- Nine thin wires cross from a robot's tool head into a hand control screwed to its side. This part protects them at the seam and keeps splashes out of both housings.
- Datum: the seam, on the duct's axis.
- The duct is Ø7 on both sides. It goes 16 mm into the metal head, where it opens into a room with a circuit board, and 5 mm into the plastic housing, where another room begins.
- The two ducts may be slightly out of line after assembly.
- The wires are drawn through during assembly and don't move afterwards.
- The fitter pushes the part in by hand, and the control must come off again for repair.
- Yearly number: 300.

A soft tube across the seam does both jobs: it covers the duct's edges at the seam and blocks the gap between the housings. Silicone is soft enough to follow two ducts that don't quite line up.

The outside is Ø7.3 in a Ø7 duct. This 0.3 mm of squeeze seals and holds the tube, yet a thumb can push it in, and no adhesive has to be cut when the control comes off. The bore is 4.5 mm for the nine wires.

It is 12 mm long, with 7 mm in the head and 5 mm in the control. Each end has a grip on its own duct, and neither stands out into the rooms beyond. In the head the duct runs on bare for 9 mm, so its metal edge at the room must be deburred before the wires are drawn over it. There is no flange, since one would hold the two housings apart at the seam. So the part is just a plain tube. But 7.3 x 4.5 mm isn't a usual stock size, and ordinary silicone tube varies by some ±0.4 mm on the outside, which could use up all the squeeze. A closer tube extruded to order makes no sense for the 3.6 m that a year's parts take. So the part must be moulded to length round a core pin, with its outside held to 7.3 ±0.1 mm, so that at least 0.2 mm of squeeze is left in a 7 mm duct. The mould parts at an end face, since flash along the outside could let water past.

The model, in build123d:

```python
"""Pod grommet. It lines the duct, and seals it across the seam between head and hand control.
Its end in the head is at z = 0, so the seam lies at z = 7."""

import math
from itertools import pairwise
from build123d import *

LEAD_IN = 0.3
GROMMET = (7.3, 4.5, 12)  # outside, bore, length


def steps(z, *rows):
    """Corners (diameter, z) of a stepped outline from z on; each row is a diameter and the z at which it ends."""
    return [corner for (_, start), (d, end) in pairwise([(0, z), *rows]) for corner in ((d, start), (d, end))]


def section(outside, inside=None, lead_in=LEAD_IN):
    """The closed half section between two outlines of rising z, with a lead-in on each square outside corner."""
    loop = [*outside, *(inside or [(0, outside[0][1]), (0, outside[-1][1])])[::-1]]
    loop = [Vector(d / 2, z) for (d, z), following in zip(loop, loop[1:] + loop[:1]) if math.dist((d, z), following) > 1e-6]
    corners = []
    for a, b, c in zip(loop[-1:] + loop, loop, loop[1:] + loop[:1]):
        come, go = (b - a).normalized(), (c - b).normalized()
        if lead_in and b.X and come.cross(go).Z > 0.99 and min((b - a).length, (c - b).length) > 2.2 * lead_in:
            corners += [b - come * lead_in, b + go * lead_in]
        elif abs(come.cross(go).Z) > 1e-6:
            corners.append(b)
    return [(2 * p.X, p.Y) for p in corners]


def ring(outside, inside, start, end, lead_in=LEAD_IN):
    return section(steps(start, (outside, end)), steps(start, (inside, end)), lead_in)


def turned(corners, plane=Plane.XY, mode=Mode.ADD):
    """Revolves a half section about the plane's normal."""
    with BuildSketch(Plane(plane.origin, plane.x_dir, -plane.y_dir)) as half:
        with BuildLine():
            Polyline([(d / 2, z) for d, z in corners], close=True)
        make_face()
    return revolve(half.sketch, Axis(plane.origin, plane.z_dir), mode=mode)


def grommet_section():
    return ring(*GROMMET[:2], 0, GROMMET[2], 0)


corners = grommet_section()

with BuildPart() as part:
    turned(corners)

result = part.part
```
